Inside each leg of a rolling toy, a chain of equal gears takes the drive from hip to wheel at 1 to 1. This is the gear in the middle of the chain, three to a leg.

- It turns on a fixed steel pin, 1.5 mm in diameter.
- Its neighbours on both sides have 20 teeth of module 0.5, 20 degrees pressure angle, 3 mm wide. Their axles are 10 mm from its own. Their teeth are thinned by 0.06 mm at the pitch circle.
- Two fixed plastic bosses, 3.5 mm across, face it on the pin, 3.4 mm apart.
- It runs at 115 rpm, both ways. A clutch further down limits the torque to 10 mN m.
- The leg is greased once and never opened. Noise matters, and some play between the teeth is welcome.
- Quantity: 600,000 a year.

At 1 to 1 and 10 mm between axles, the gear needs the same 20 teeth of module 0.5. The load is small: 10 mN m at 5 mm radius is 2 N on a tooth, and 2/(3 x 0.5 x 0.32) = 4 MPa at its root. Acetal carries that easily and runs on steel with little wear, so the gear needs no bush. It is moulded complete.

Moulded teeth come out round only if the sections are even. Both faces are hollowed by 0.8 mm between diameters of 3.8 and 6.6 mm. That leaves a web of 1.4 mm, with hub and rim of about 1.1 mm.

The bore is 1.7 mm, 0.2 mm over the pin. The full width of 3 mm leaves 0.4 mm of end play between the bosses, and the hub is the face that meets them. The teeth are thinned by 0.06 mm, as the neighbours' are, which gives 0.12 mm of backlash. So a little swelling or runout, or axles slightly too close, cannot make the train bind. Shrinkage of the gears only adds play.

The part in build123d (millimetres):

```python
"""Leg idler."""

import functools
import math
from build123d import *

RUN = 0.2  # play of a running fit, on the diameter
PIN_D = 1.5
MODULE, BACKLASH, GEAR_W = 0.5, 0.12, 3
LEG_GEAR_N = 20
UP = (0, 0, 1)
DOWN = (0, 0, -1)
LEFT = (1, 0, 0)
CUT = Mode.SUBTRACT


def tan(degrees):
    return math.tan(math.radians(degrees))


def polar(radius, degrees):
    return radius * math.cos(math.radians(degrees)), radius * math.sin(math.radians(degrees))


def level(at, way=UP):
    return Plane(at, x_dir=LEFT, z_dir=way)


@functools.cache
def gear_outline(teeth):
    """Involute teeth of 20 degrees; the first points along +x."""
    pitch = MODULE * teeth / 2
    base, tip, root = polar(pitch, 20)[0], pitch + MODULE, pitch - 1.25 * MODULE

    def half_angle(r):
        pressure = math.acos(min(base / r, 1))
        return math.degrees((math.pi * MODULE - BACKLASH) / (4 * pitch) + tan(20) - math.radians(20) - math.tan(pressure) + pressure)
    radii, step = (max(base, root), pitch, tip), 360 / teeth
    with BuildSketch() as outline:
        with BuildLine():
            for k in range(teeth):
                rise, fall = ([polar(r, k * step + side * half_angle(r)) for r in radii] for side in (-1, 1))
                foot = [polar(root, k * step + angle) for angle in (-half_angle(root), half_angle(root), step - half_angle(root))]
                if root < base:
                    Line(foot[0], rise[0])
                    Line(fall[0], foot[1])
                ThreePointArc(*rise)
                Line(rise[2], fall[2])
                ThreePointArc(*fall)
                Line(foot[1], foot[2])
        make_face()
    return outline.sketch


def teeth(count, start, end):
    extrude(Plane.XY.offset(start) * gear_outline(count), end - start, dir=UP)


def dish(z, way, inner, outer, deep):
    """A ring-shaped hollow in a gear's face, which leaves hub, web and rim of like thickness."""
    plane = level((0, 0, z), way)
    add(Solid.make_cylinder(outer / 2, deep, plane).cut(Solid.make_cylinder(inner / 2, deep, plane)), mode=CUT)


with BuildPart() as gear:
    teeth(LEG_GEAR_N, -GEAR_W, 0)
    dish(0, DOWN, 3.8, 6.6, 0.8)
    dish(-GEAR_W, UP, 3.8, 6.6, 0.8)
    Hole((PIN_D + RUN) / 2)

result = gear.part
```
